This is the right half of a housing that carries a 28 mm motor on top of a model aircraft's hollow pylon. Datum is the centre of the motor's base; the shaft rises 5 degrees aft. The motor stands on a plate 3 mm thick and 35 mm wide, whose ends taper by 1.5 degrees a side. The plate has 6 mm long cross eyes 16.7 mm above and 24.5 mm below the shaft. The left half takes 1.7 mm screws through both eyes and at a point 39 mm forward and 8.5 mm up, where a spigot about 3 mm thick stands 1 mm out of it round the screw. It also has a post through the pylon, 44 mm forward and 1.5 mm down, for a 2.2 mm screw. The pylon's right wall has a 4.1 mm hole 19 mm forward and 18.5 mm down, and round the post a flat seat 14.5 mm from the middle plane. The housing's lower edge meets a slanted shoulder of the pylon, which runs from 69 mm forward and 9.5 mm up to 1 mm forward and 36.5 mm down; the pylon reaches up to 12 mm beyond it into the housing. Thrust is 8 N and torque 0.16 N m. The motor needs cooling air. Yearly need: 12,000, for outdoor use.

All four screws enter from this side, so the half carries their heads in deep wells and the other half carries the threads. At the plate's eyes the bosses stop 3 mm from the middle plane, and 2 mm of plastic under each head clamps the eye.

The plate's end sits in a cradle with the same taper. As the screws close the halves, the plate wedges in and loses its play, which matters beside a spinning propeller. A boss bears on the pylon round the post's screw, and a peg of about 4 mm enters the pylon's hole, 30 mm away from that screw, to stop the housing from turning on it.

The shell is 1.6 mm ASA, injection moulded, for sunlight and a smooth outside. Half of a 22 x 8 mm vent opens in the top, and the rear mouth of 31 mm leaves 1.5 mm round the motor for air to pass.

The part in CadQuery (millimetres):

```python
"""Starboard cowl, the right half of the motor's housing. x runs to port, y aft and z up; the centre of the motor's base lies at (0, 521, 164.5)."""

import math
import cadquery as cq

COWL_SEAM = ((452, 174), (520, 128))  # front and rear, as y, z
COWL_WALL = 1.6
MOTOR_AT, THRUST_ANGLE = (521, 164.5), 5  # y and z of the motor's base; its shaft rises aft
MOTOR_D = 28
PLATE = (35, 13, 3)
PLATE_EYES, PLATE_EYE, PLATE_WEDGE = (16.7, -24.5), (4.6, 1.8, 6), (11, 1.5)  # its eyes for the tie screws, up from the shaft; their outside, bore, length; where its ends begin to taper, and by what angle
COWL = [  # y, half width, keel, widest line, crown, fullness above, fullness below
    (440, 24, 100, 148, 171, 1.55, 3), (460, 22.5, 100, 150, 173.9, 1.7, 3), (480, 20.7, 100, 156, 178, 1.9, 3), (495, 21, 103, 161, 182, 2, 2.5),
    (506, 21.5, 108, 163, 184.5, 2, 2.2), (515, 21.5, 113, 164, 186, 2, 1.9), (521, 21, 121, 164.5, 186, 2, 1.9), (526, 20.5, 132, 165, 185.5, 2, 1.9),
    (531, 19.5, 143, 165.5, 185, 2, 2), (540, 17.5, 149, 166, 183, 2, 2)]
COWL_END, COWL_MOUTH, COWL_VENT = 10.5, 31, (496, 22, 8)  # along the motor's axis; the vent's y, length and width
FRONT_TIE, TIE_SEAT, COWL_SCREW = (482, 173), 5, (477, 163, 14.5)  # a screw between the halves, and the x of such screws' heads; the screw through the pylon, with the x of its seat
COWL_PEG = (502, 146, 16.6, 4.1)  # the pylon's holes for the pegs: y, z, x, diameter


def blend(rows, s):
    """The row at s, on smooth curves through the given rows that never overshoot them."""
    k = min(max(sum(r[0] <= s for r in rows) - 1, 0), len(rows) - 2)
    rate = lambda j, i: (rows[j + 1][i] - rows[j][i]) / (rows[j + 1][0] - rows[j][0])

    def slope(j, i):
        p, q = rate(max(j - 1, 0), i), rate(min(j, len(rows) - 2), i)
        return 2 * p * q / (p + q) if p * q > 0 else 0

    h = rows[k + 1][0] - rows[k][0]
    t = (s - rows[k][0]) / h
    return (s, *((1 + 2 * t) * (1 - t) ** 2 * rows[k][i] + t * (1 - t) ** 2 * h * slope(k, i) + t * t * (3 - 2 * t) * rows[k + 1][i]
                 + t * t * (t - 1) * h * slope(k + 1, i) for i in range(1, len(rows[0]))))


def spline(points):
    return cq.Edge.makeSpline(points, parameters=list(range(len(points))))


def arch(half, high, across, along, count=7):
    """Points of a quarter section from the widest line to the middle, closer together where it turns."""
    turns = [(k / 300) ** 2 * math.pi / 2 for k in range(301)]
    fine = [(half * max(math.cos(a), 0) ** (2 / across), high * math.sin(a) ** (2 / along)) for a in turns[:-1]] + [(0, high)]
    run = [0]
    for a, b in zip(fine, fine[1:]):
        run.append(run[-1] + math.dist(a, b))
    way = [0, *(math.atan2(a[0] - b[0], abs(b[1] - a[1])) for a, b in zip(fine, fine[1:]))]
    share = [0.65 * r / run[-1] + 0.35 * w / way[-1] for r, w in zip(run, way)]
    spots = [(sum(v <= k / count for v in share) - 1, k / count) for k in range(1, count)]
    between = lambda i, f: tuple(a + (b - a) * f for a, b in zip(fine[i], fine[i + 1]))
    return [fine[0], *(between(i, (s - share[i]) / (share[i + 1] - share[i])) for i, s in spots), fine[-1]]


def ring(rows, y):
    """A section of a body at y: points from the port side over the crown, and back under the keel."""
    _, half, keel, mid, crown, above, below = blend(rows, y)
    top, bottom = arch(half, crown - mid, 2, above), arch(half, keel - mid, below, below)
    points = top + [(-x, z) for x, z in top[-2::-1]] + [(-x, z) for x, z in bottom[1:]] + bottom[-2:0:-1]
    # the keel's points run from the starboard side to the middle, then back to port
    points[len(top) * 2 - 1:] = [(-x, z) for x, z in bottom[1:]] + bottom[-2:0:-1]
    return [cq.Vector(x, y, mid + z) for x, z in points]


def body(rows, first, last, inset, steps):
    """The smooth solid through the rows, or the one that lies inset under its skin, lofted in even steps."""
    wires, places = [], [first + (last - first) * k / steps for k in range(steps + 1)]
    for y in places:
        points = ring(rows, y)
        if inset:
            ahead, behind, n = ring(rows, y - 0.5), ring(rows, y + 0.5), len(points)
            inward = [((points[(i + 1) % n] - p).normalized() + (p - points[i - 1]).normalized()).cross(behind[i] - ahead[i]).normalized() for i, p in enumerate(points)]
            points = [p + v * inset for p, v in zip(points, inward)]
            if y in (places[0], places[-1]):
                level = sum(p.y for p in points) / n
                points = [cq.Vector(p.x, level, p.z) for p in points]
        half = len(points) // 2
        wires.append(cq.Wire.assembleEdges([spline(points[:half + 1]), spline(points[half:] + points[:1])]))
    return cq.Solid.makeLoft(wires)


def slanted(line):
    """The plane across the fuselage through two points of the side view; its z points up, its origin is the first point."""
    (y0, z0), (y1, z1) = line
    return cq.Plane((0, y0, z0), (1, 0, 0), (0, z0 - z1, y1 - y0))


SEAM_PLANE = slanted(COWL_SEAM)


def rim(at, way, radius):
    return cq.Wire.assembleEdges([cq.Edge.makeCircle(radius, at, way, a, a + 120) for a in (10, 130, 250)])


def taper(start, end, r0, r1):
    """A cone of three sectors, for blisters and bosses on a curved skin."""
    start, end = cq.Vector(start), cq.Vector(end)
    way = end - start
    return cq.Solid.makeLoft([rim(start, way, r0), rim(end, way, r1)], True)


def spanwise(y, z, x0, x1, r0, r1):
    return taper((x0, y, z), (x1, y, z), r0, r1)


def spot(plane, x=0.0, y=0.0, z=0.0):
    return plane.toWorldCoords((x, y, z))


def pocket(x, y, z, draft=1.5):
    """A box from z[0] to z[1] that has its size at z[1] and opens toward z[0]."""
    wide = abs(z[1] - z[0]) * math.tan(math.radians(draft))
    rim = lambda g, h: cq.Wire.makePolygon(
        [cq.Vector(*p) for p in ((min(x) - g, min(y) - g, h), (max(x) + g, min(y) - g, h), (max(x) + g, max(y) + g, h), (min(x) - g, max(y) + g, h))], close=True)
    return cq.Solid.makeLoft([rim(wide, z[0]), rim(0, z[1])], True)


def both_sides(half):
    return list(half) + [(-p[0], *p[1:]) for p in reversed(half)]


THRUST = cq.Plane((0, *MOTOR_AT), (-1, 0, 0), (0, math.cos(math.radians(THRUST_ANGLE)), math.sin(math.radians(THRUST_ANGLE))))  # y up, z aft
COWL_TIES = [(*FRONT_TIE, 0), *((p.y, p.z, PLATE_EYE[2] / 2) for p in (spot(THRUST, 0, up, -PLATE[2] / 2) for up in PLATE_EYES))]  # y, z, and the x where their bosses end


def cowl_form(inset):
    ends = (COWL_END - inset, COWL_END - inset - 0.5)  # the rear face has draft to both sides
    keep = (
        cq.Workplane("XZ", origin=(0, -90, 0))
        .polyline([(0, ends[0]), (-30, ends[1]), (-30, -120), (30, -120), (30, ends[1])])
        .close()
        .extrude(-130)
    )
    return body(COWL, COWL[0][0] + 1 + inset, COWL[-1][0] - 1, inset, 24).intersect(keep.val().moved(THRUST.location))


def cowl_cuts():
    """What the inside of the mould forms in a half, and what its outside forms."""
    along_x = lambda y, z, x0, x1, r0, r1: spanwise(y, z, -x0, -x1, r0, r1)
    y, z, x = COWL_SCREW
    vent = cq.Workplane("XY", origin=(0, COWL_VENT[0], 172)).slot2D(*COWL_VENT[1:], 90).extrude(20)
    inner = [vent.val(), taper(spot(THRUST, z=COWL_END - 4), spot(THRUST, z=30), COWL_MOUTH / 2, COWL_MOUTH / 2),
             along_x(*COWL_PEG[:2], COWL_PEG[2] - 4, COWL_PEG[2] + 2, 0.9, 0.8), along_x(*FRONT_TIE, -0.1, 1.2, 1.6, 1.5)]
    outer = [along_x(y, z, x + COWL_WALL, 26, 2.25, 2.4), along_x(y, z, x - 1, x + 2, 1.2, 1.2)]
    for y, z, end in COWL_TIES:
        outer += [along_x(y, z, TIE_SEAT, 26, 1.75, 2), along_x(y, z, end - 1, TIE_SEAT + 0.5, 0.9, 0.97)]
    return inner, outer


def plate_wedge(reach):
    """The motor plate's thickness, which tapers toward both ends."""
    (start, angle), thick = PLATE_WEDGE, PLATE[2]
    less = (reach - start) * math.tan(math.radians(angle))
    section = both_sides([(start, 0), (reach, -less), (reach, less - thick), (start, -thick)])
    return cq.Workplane("XZ", origin=(0, -40, 0)).polyline(section).close().extrude(-80).val()


outside, inside, (inner, outer) = cowl_form(0), cowl_form(COWL_WALL), cowl_cuts()

# the motor plate's end wedges in it
side = cq.Plane(THRUST.origin, THRUST.zDir, (-1, 0, 0)).location
cradle = (
    cq.Workplane(obj=pocket((-PLATE[2] - COWL_WALL + 0.2, COWL_WALL - 0.2), (-9, 9), (25, PLATE_WEDGE[0] + 0.2), 0.7).moved(side))
    .cut(plate_wedge(PLATE[0] / 2 + 0.3).moved(THRUST.location))
    .cut(cq.Workplane(THRUST).workplane(offset=-0.5).circle(MOTOR_D / 2 + 0.5).extrude(4.5))
)

(y, z, x), r, peg = COWL_SCREW, 2.6, COWL_PEG[3] / 2
bosses = [spanwise(y, z, -x, -25, 3.3, 3.5), spanwise(*COWL_PEG[:2], 3 - COWL_PEG[2], -25, peg - 0.1, peg + 0.05),
          *(spanwise(y, z, -(end or -1), -25, r, r + 0.3) for y, z, end in COWL_TIES)]

seam = SEAM_PLANE.location * cq.Location((0, 0, 0.1)) * cq.Location((0, 0, 0), (0, 1, 0), 0.7)
above = cq.Workplane("XY").box(700, 700, 300, centered=(True, True, False)).val().moved(seam)
starboard = cq.Workplane("XY").box(40, 160, 100, centered=False).translate((-40, 400, 100)).intersect(above)

half = outside.cut(inside.cut(cradle.val(), *bosses)).intersect(starboard.val()).cut(*inner, *outer)

result = cq.Workplane(obj=half)
```
